- Holds the outer ring of a motor's front bearing in its hub against 1,300 N of thrust toward the rear.
- Datum: the bearing's rear face, on the shaft axis; plus is to the rear.
- Bearing 40 x 90 x 23 mm; its outer ring offers a land from 78 to 90 mm in diameter. The hub face lies at -0.2 mm.
- Four M4 screws come through the hub from the front, at radius 50 mm, 45° and every 90°.
- The hub has four notches, 6 mm wide, from the bearing's seat outward, floor at -1.9 mm, at 0° and every 90°.
- The piece is already on the shaft, behind the bearing, when the rotor goes in. A finger can still turn it by its rim, but no tool gets behind it, so the screws must find it.
- Shaft collar 49 mm in diameter. Coil ends begin at radius 56.5 mm; rotating parts at +6 mm.
- 20,000 a year.

Since the screws arrive blind from the front, the ring itself has to be the nut and has to find its own angle.

It is a 4 mm ring of S355, 109 mm outside and 76 mm inside, with four M4 threads at radius 50 mm. A 0.4 mm lead-in on the front side helps the screws to start. Four pegs, 5.6 mm in diameter and 1.6 mm high, stand at radius 48 mm. Their inner sides pass the bearing with 0.2 mm of play and centre the ring; turned by hand, they drop into the notches and line up the threads. They stop 0.3 mm above the notch floor, so the ring bears on the bearing only.

As the ring bears on the bearing only, it carries the screws' whole pull, not just the 325 N of thrust that falls to each. The screws must be tightened to 0.6 N m and no more: that gives about 0.6 / (0.2 x 0.004) = 750 N each, over twice the thrust, which then adds little. Between two screws, 78 mm apart round the ring, this pull bends it with about 750 x 78 / 8 / 44 mm³ = 166 MPa. The screws also stand about 6 mm outside the land, whose edge is rounded, and so dish the ring with 4 x 750 x 6 / 2π / 44 mm³ = 65 MPa. Together that is 231 MPa against a yield of 355 MPa, so bending governs the 4 mm, not the thread. The 3 N m usual for an M4 would bend the ring down onto the hub.

Stamping blanks the ring and half-shears the pegs from the same sheet. Threads are drilled and tapped in a jig, then the ring is zinc-plated.

CAD program (CadQuery, mm):

```python
"""Bearing retainer."""

import math
import cadquery as cq

DIAGONALS = [45 + 90 * k for k in range(4)]
FRONT_BEARING = (40, 90, 23)
RETAINER_D, RETAINER_BORE, RETAINER_T, RETAINER_CIRCLE = 109, 76, 4, 50
RETAINER_LEAD = 0.4
PEG_D = 5.6
PEG_H = 1.6
PEG_ANGLES = (0, 90, 180, 270)
PEG_CIRCLE = (FRONT_BEARING[1] + PEG_D) / 2 + 0.2


def polar(radius, angle):
    return radius * math.cos(math.radians(angle)), radius * math.sin(math.radians(angle))


def ring_of(radius, angles):
    return [polar(radius, a) for a in angles]


retainer = (
    cq.Workplane("XY")
    .circle(RETAINER_D / 2)
    .circle(RETAINER_BORE / 2)
    .extrude(RETAINER_T)
    .faces("<Z")
    .workplane()
    .pushPoints(ring_of(RETAINER_CIRCLE, DIAGONALS))
    .cskHole(4, 4 + 2 * RETAINER_LEAD, 90)
    .faces("<Z")
    .workplane()
    .pushPoints(ring_of(PEG_CIRCLE, PEG_ANGLES))
    .circle(PEG_D / 2)
    .extrude(PEG_H)
    .faces(">Z")
    .workplane()
    .pushPoints(ring_of(PEG_CIRCLE, PEG_ANGLES))
    .circle(PEG_D / 2)
    .cutBlind(-PEG_H)  # half-sheared
)

result = retainer
```
